This is the soft gripping face of a robot fingertip. It covers a small sensor board that must feel pressure through it.

Datum: the axis of the finger's end joint, with z toward the tip and y toward the back of the finger.

- The metal tip offers a flat seat at y = -2. It is 19 mm wide and rounds off toward z = 29.5. A block closes it at z = 7.8.
- A metal core rises from that seat to y = -6.5. It is 10 mm wide and runs from the block to z = 22, with 2 mm corners at its far end.
- The board lies on the core: 10 x 13 x 0.8 mm, ending at z = 22.
- Pressing force: up to 33 N, about 10 mm from the tip.
- It must grip smooth cups and tools.
- 400 a year; only a simple mould can be paid for.

Grip and feel both want a soft, thick pad, so I mould it in silicone and bond it on. A small milled mould is affordable at 400 a year.

The outside continues the metal tip: up to 19 mm wide at the seat, with the last 12 mm rounded into a dome. The crown lies at y = -13.5, which leaves up to 6.2 mm of silicone over the board to spread a hard edge. Toward the joint the crown falls to y = -9.3.

Inside, a pocket fits over core and board with 0.05 mm of play at the sides and far end, so the core locates the pad while the adhesive sets. Its floor lies on the board's face at y = -7.3. The pocket is open toward the joint, because the core joins the block there. About 4.4 mm of silicone remains on each side at full width, so the core's edges are well covered.

CAD program (CadQuery, mm):

```python
"""Finger pad."""

import math
import cadquery as cq

THIN_BOARD = 0.8
FINGER_HALF = 9.5
TIP_LENGTH = 29.5
TIP_BLOCK = 7.8
TIP_SEAT = -2
TIP_PAD = -13.5
TIP_CORE = -6.5
DOME_L = 12
CORE_W = 10
CORE_L = 13
CORE_R = 2
CORE_GAP = 1.2
CORE_LAP = 0.3
PAD_PLAY = 0.05


def polar(r, angle):
    return r * math.cos(math.radians(angle)), r * math.sin(math.radians(angle))


def hoop(z, half, seat, crown, full):
    """A D-shaped section that stands on the seat; full: 2 for an ellipse, more for a squarer one."""
    handle = min((8 * 2 ** (-1 / full) - 4) / 3, 1)
    quarters = [
        cq.Edge.makeBezier(
            [
                cq.Vector(side * half * a, seat + (crown - seat) * b, z)
                for a, b in ((1, 0), (1, handle), (handle, 1), (0, 1))
            ][::side]
        )
        for side in (1, -1)
    ]
    base = cq.Edge.makeLine(cq.Vector(-half, seat, z), cq.Vector(half, seat, z))
    return cq.Wire.assembleEdges([*quarters, base])


def dome(crown, full):
    """The sections that round a tip off."""
    return [
        hoop(
            TIP_LENGTH - DOME_L * (1 - s),
            FINGER_HALF * c,
            TIP_SEAT,
            TIP_SEAT + (crown - TIP_SEAT) * c ** (2 / full),
            full,
        )
        for c, s in (polar(1, a) for a in (0, 12, 24, 36, 48, 60, 72, 83))
    ]


def core(y0, y1, grow=0):
    """The core's block from y0 to y1, with its two far corners rounded."""
    return (
        cq.Workplane("XY", origin=(0, y0, TIP_BLOCK - CORE_LAP))
        .box(
            CORE_W + 2 * grow,
            y1 - y0,
            CORE_LAP + CORE_GAP + CORE_L + grow,
            centered=(True, False, False),
        )
        .edges("|Y and >Z")
        .fillet(CORE_R + grow)
    )


swell = [(8.9, -9.3, 3.4), (9.4, -12.1, 2.9), (9.5, -13.3, 2.5)]

start = TIP_LENGTH - DOME_L
sections = [
    hoop(TIP_BLOCK + (start - TIP_BLOCK) * k / 3, half, TIP_SEAT, crown, full)
    for k, (half, crown, full) in enumerate(swell)
] + dome(TIP_PAD, 2.3)

pad = cq.Workplane(obj=cq.Solid.makeLoft(sections))
pad = pad.cut(core(TIP_CORE - THIN_BOARD, TIP_SEAT + 1, PAD_PLAY))

result = pad
```
